An air valve of 220 g sits beside a machine's work table, higher than the rail that has to carry it. This part holds it there. Heights are from the rail's centreline.

- Rail: 40 mm square steel tube, 1.5 mm wall. Two pilot holes on the centreline, 40 mm apart, take 4.2 × 19 mm tapping screws.
- Valve: body 66 mm wide, 35 mm high and 22 mm thick, centred at 37 mm. Two M4 × 30 screws, 26 mm apart, pass through it from the front.
- The table's edge is flush with the rail's face; nothing can be fixed to it.
- The rail's screws must be reachable with a screwdriver before the valve goes on.
- Loads: the valve's weight and tugs on its air tubes.
- Build rate: 200 a year.

The valve's screws decide the thickness. Through a 22 mm body an M4 × 30 has 8 mm left, two diameters of thread. A 12 mm plate takes all of it, so no screw end stands out over the table. The 19 mm tapping screws then have 7 mm left beyond the plate, plenty for a 1.5 mm wall.

The plate is 60 mm wide and 82 mm high. Two 4.5 mm holes sit 15 mm above its lower edge, and two M4 threads 37 mm higher. The valve's lower edge is then 19.5 mm above the lower screws' axis, so their heads are clear.

I mill it from 6061, which taps cleanly and weighs about 160 g. A folded sheet bracket would need nuts behind the valve. Anodising protects it.

CAD program (CadQuery, mm):

```python
"""Solenoid plate. y points up from its lower edge, which is 15 mm below the rail's centreline; its back is on z = 0."""

import cadquery as cq

M4 = (4, 0.7)
CLEAR = {3: 3.4, 4: 4.5, 5: 5.5, 6: 6.6}
TUBE = 40
DECK_T = 2
TABLE_TOP = 930
TABLE_UNDER = TABLE_TOP - DECK_T - TUBE
SOLENOID_Z = 945
SOLENOID_PLATE_W, SOLENOID_PLATE_T, SOLENOID_PLATE_Z = 60, 12, (893, 975)
SOLENOID_BOLT_PITCH, SOLENOID_SCREW_PITCH = 40, 26

HALF = TUBE / 2
SOLENOID_BOLT_Z = TABLE_UNDER + HALF

result = (
    cq.Workplane("XY")
    .box(SOLENOID_PLATE_W, SOLENOID_PLATE_Z[1] - SOLENOID_PLATE_Z[0], SOLENOID_PLATE_T, centered=(True, False, False))
    .edges("|Z")
    .fillet(2)
    .faces(">Z")
    .workplane(origin=(0, 0, 0))
    .pushPoints([(s * SOLENOID_BOLT_PITCH / 2, SOLENOID_BOLT_Z - SOLENOID_PLATE_Z[0]) for s in (-1, 1)])
    .hole(CLEAR[4])
    .faces(">Z")
    .workplane(origin=(0, 0, 0))
    .pushPoints([(s * SOLENOID_SCREW_PITCH / 2, SOLENOID_Z - SOLENOID_PLATE_Z[0]) for s in (-1, 1)])
    .hole(M4[0])
)
```
